A satellite receiver with a built-in compass stands on a short mast above a drone's deck. This piece joins the two.

- Mast: aluminium tube, 8 mm outside, upright.
- Receiver: 52 mm across, 30 g, without screw holes. Its underside is flat for 40 mm.
- The receiver's lead, 3 mm thick, leaves the underside 17.5 mm from the mast's axis and runs down beside the mast.
- The receiver must be turned to face forward at assembly, then stay put.
- No magnetic material in this piece.
- Vibration, light rain, -10 to 40 °C.
- 200 a year.

Everything here is round about the mast, so I turn it in one piece from 6061, which leaves the compass alone.

With no screw holes, the receiver has to be stuck down and wants a flat table. The lead sets its limit: it begins 16 mm from the axis, so the disc is 30 mm across and ends 1 mm short of the place where the lead comes out. That gives 700 mm² for tape, plenty for 30 g. The disc is 2 mm thick.

Below it a 14 mm boss takes the mast in a blind bore, 8.1 mm wide and 9 mm deep. The tube's end meets the disc, so the height is fixed without measuring. One M3 set screw, halfway up the bore, lets the head turn until the receiver faces forward and then holds it, with threadlocker against the vibration. The screw is of A4 stainless steel: the usual black ones are magnetic, and it sits only 6.5 mm below the receiver. The wall is about 3 mm there, enough for six turns of thread.

CAD program (build123d, mm):

```python
"""Mast head."""

from build123d import *

MAST = 8
MAST_BOSS = 14
HEAD_DISC, HEAD_DISC_H, HEAD_H, HEAD_SET = 30, 2, 11, 4.5
LOW = (Align.CENTER, Align.CENTER, Align.MIN)
CUT = Mode.SUBTRACT
Y = Vector(0, 1, 0)
Z = Vector(0, 0, 1)


def boss(at, way, d, length, mode=Mode.ADD):
    with Locations(Plane(at, z_dir=way)):
        Cylinder(d / 2, length, align=LOW, mode=mode)


def hole(at, way, d, depth):
    boss(at, way, d, depth, CUT)


def turned(profile):
    """Revolves (radius, z) points about z."""
    with BuildSketch(Plane.XZ, mode=Mode.PRIVATE) as sketch:
        Polygon(*profile, align=None)
    revolve(sketch.sketch, Axis.Z)


MAST_BORE = MAST + 0.1
HEAD_PROFILE = [(0, 0), (MAST_BOSS / 2 - 1, 0), (MAST_BOSS / 2, 1), (MAST_BOSS / 2, HEAD_H - HEAD_DISC_H), (HEAD_DISC / 2, HEAD_H - HEAD_DISC_H), (HEAD_DISC / 2, HEAD_H), (0, HEAD_H)]

with BuildPart() as head:
    turned(HEAD_PROFILE)
    hole((0, 0, 0), Z, MAST_BORE, HEAD_H - HEAD_DISC_H)
    hole((0, 0, HEAD_SET), Y, 3, MAST_BOSS)

result = head.part
```
